A 4.7 kg motor has to stand on the flat iron base of a bench coil winder with its axis 79 mm up, and this support joins the two. The motor's steel body is 110 mm across and 112 mm long, and removable end shields of the same diameter follow it at both ends; four M6 bolts with 16 mm washers, on a 100 x 100 mm pattern centred under the body, slide in the base's slots to tension the belt. The belt pulls with about 160 N at axis height, 102 mm from the middle of the body, sideways and 28 degrees upward, in a dusty workshop; 2,000 are needed a year.

The belt pulls 141 N sideways and 75 N up. The first tips the motor with 141 N x 79 mm = 11.1 N m; over 100 mm that is 111 N on a pair of bolts. The second puts 75 N / 2 + 75 N x 102 mm / 100 mm = 114 N on the pair at the pulley's end. The bolt that belongs to both pairs carries half of each, 113 N. From there to the flange's bend is 18 mm, so 50 mm of 3 mm sheet sees 113 N x 18 mm / 75 mm3 = 27 N/mm2, against a yield of 235. The sideways pull also twists the foot on the base with 141 N x 102 mm = 14.4 N m, which leaves the pair at the pulley's end 214 N to hold by friction, far less than two tightened M6 bolts can. So bent sheet is enough. I use 3 mm S235, cut by laser and bent to a hat section, which needs no press tool of its own.

- The top is rolled to a 55 mm radius over 30 degrees. This saddle lies 24 mm above the base and squares the body before welding.
- Three slots, 18 x 9 mm, let it be welded to the body from below.
- It is 116 mm long, because 16 mm washers at 100 mm spacing need just that. The saddle is cut back 4 mm at each end; otherwise it would reach 2 mm under each shield.
- The flanges spread to 120 mm and have plain 6.6 mm holes, as the slots for tensioning are in the base.

It is painted together with the body after welding.

CAD program (OpenSCAD, mm):

```openscad
// Motor foot. A hat section of sheet whose saddle squares the shell; it is welded on through three slots.

$fn = 96;

SIDES = [-1, 1];
CLEAR_6 = 6.6;  // ISO 273 medium
MOTOR = [231, 102];
BASE_H = 23;
MOTOR_D = 110;
SHELL_BORE = 102;
STAND_W = 120;
STAND_L = 116;
STAND_T = 3;
STAND_TOP = 50;
STAND_ANGLE = 80;
STAND_R = 3;
STAND_HOLES = 100;
STAND_H = MOTOR[1] - MOTOR_D / 2 - BASE_H;
// the saddle is rolled to the shell, and cut back clear of the shields
SADDLE_ARC = 30;
NOTCH_ARC = 40;
NOTCH_L = 4;
WELD_SLOT = [18, 9];
WELD_SLOT_Y = [-32, 0, 32];
ARC_STEPS = 24;
eps = 0.01;

function polar(radius, angle) = radius * [cos(angle), sin(angle)];

function arc_points(centre, radius, from, to) =
    [for (i = [0:ARC_STEPS]) centre + polar(radius, from + (to - from) * i / ARC_STEPS)];

// Half of the foot's upper face as [x, z]: the end of the saddle's arc, the shoulder and the knee.
axis = [0, MOTOR[1] - BASE_H];
slope = SADDLE_ARC / 2;
saddle = axis + polar(MOTOR_D / 2, slope - 90);
shoulder = [STAND_TOP / 2, saddle[1] + (STAND_TOP / 2 - saddle[0]) * tan(slope)];
knee = [STAND_TOP / 2 + (shoulder[1] - STAND_T) / tan(STAND_ANGLE), STAND_T];

// Centres of the two bends, on the bisectors of their corners.
leg_normal = 90 - STAND_ANGLE;
shoulder_centre = shoulder - polar((STAND_R + STAND_T) / cos((slope + STAND_ANGLE) / 2),
                                   (90 + slope + leg_normal) / 2);
knee_centre = knee + polar(STAND_R / cos(STAND_ANGLE / 2), (90 + leg_normal) / 2);

// Half of the sheet's face at a depth below the upper one, from the middle outward.
function face(depth) = concat(
    arc_points(axis, MOTOR_D / 2 + depth, -90, slope - 90),
    arc_points(shoulder_centre, STAND_R + STAND_T - depth, 90 + slope, leg_normal),
    arc_points(knee_centre, STAND_R + depth, 180 + leg_normal, 270),
    [[STAND_W / 2, STAND_T - depth]]
);

module half_section() {
    upper = face(0);
    lower = face(STAND_T);
    polygon(concat(upper, [for (i = [len(lower) - 1:-1:0]) lower[i]]));
}

// Part of a tube about z, centred on +x.
module shell_sector(inner, outer, length, arc) {
    rotate([0, 0, -arc / 2])
        rotate_extrude(angle = arc)
            translate([inner, -length / 2])
                square([outer - inner, length]);
}

module weld_slot() {
    hull()
        for (side = SIDES)
            translate([0, side * (WELD_SLOT[0] - WELD_SLOT[1]) / 2])
                circle(d = WELD_SLOT[1]);
}

module foot() {
    difference() {
        rotate([90, 0, 0])
            linear_extrude(height = STAND_L, center = true)
                union() {
                    half_section();
                    mirror([1, 0]) half_section();
                }

        for (side = SIDES)
            translate([0, side * STAND_L / 2, axis[1]])
                rotate([90, 90, 0])
                    shell_sector(SHELL_BORE / 2, MOTOR_D / 2 + 2 * STAND_T, 2 * NOTCH_L, NOTCH_ARC);

        for (x = SIDES, y = SIDES)
            translate([x * STAND_HOLES / 2, y * STAND_HOLES / 2, -eps])
                cylinder(d = CLEAR_6, h = STAND_T + 2 * eps);

        for (y = WELD_SLOT_Y)
            translate([0, y, -eps])
                linear_extrude(height = STAND_H + STAND_T + eps)
                    weld_slot();
    }
}

foot();
```
